Heavy steel fittings hang on the side of a machine during transport, each on one peg. Design that peg. It is welded into a 19.4 mm hole in a 6 mm rack plate, whose outer face is zero.

A fitting takes up the first 66 mm outward. Its last 20 mm is a plate with a 19.8 mm hole, which rests on the peg. A bought hitch clip of 3.5 mm wire, made for a 19 mm pin, then keeps the fitting on. People fit and remove it with gloves on.

The fitting weighs up to 4 kg; allow 200 N for jolts. Behind the rack the peg must end flush, because the plate lies against a post. Six go on each machine, so 3,600 a year, all exposed to weather.

Bright bar in S235 already has the 19 mm diameter that hole and clip ask for, so the outside needs no turning. The bar is faced to 84 mm: 6 mm in the rack and 78 mm outside it.

The load acts in the middle of the fitting's plate, 56 mm out. That gives 200 N x 56 mm = 11.2 Nm and 17 MPa at the weld, so mild steel is ample.

The clip's cross hole is 4 mm and sits 69 mm from the rack. The wire's near side is then at 67.2 mm, a little over 1 mm beyond the fitting, so the clip goes in without a struggle and the fitting cannot wander far. Another 7 mm of bar remains outside the hole.

Both ends have a 1 mm chamfer, which guides the fitting on and the peg into its rack. It is coated with the rack after welding.

The part in CadQuery (millimetres):

```python
"""Peg."""

import cadquery as cq

PLATE = 6
PIN_D = 19
CLIP_HOLE = 4
PEG_L, PEG_HOLE = 78, 69


def make_shaft(d, length, *pins):
    """A bar with chamfered ends, centred on z = 0; pins: diameter and place of each cross hole."""
    p = cq.Workplane("XY").cylinder(length, d / 2).edges("%CIRCLE").chamfer(1)
    for hole, z in pins:
        p = p.cut(cq.Workplane("XZ").center(0, z).circle(hole / 2).extrude(d, both=True))
    return p


PEG_CLIP_Z = PEG_HOLE - (PEG_L - PLATE) / 2

result = make_shaft(PIN_D, PEG_L + PLATE, (CLIP_HOLE, PEG_CLIP_Z))
```
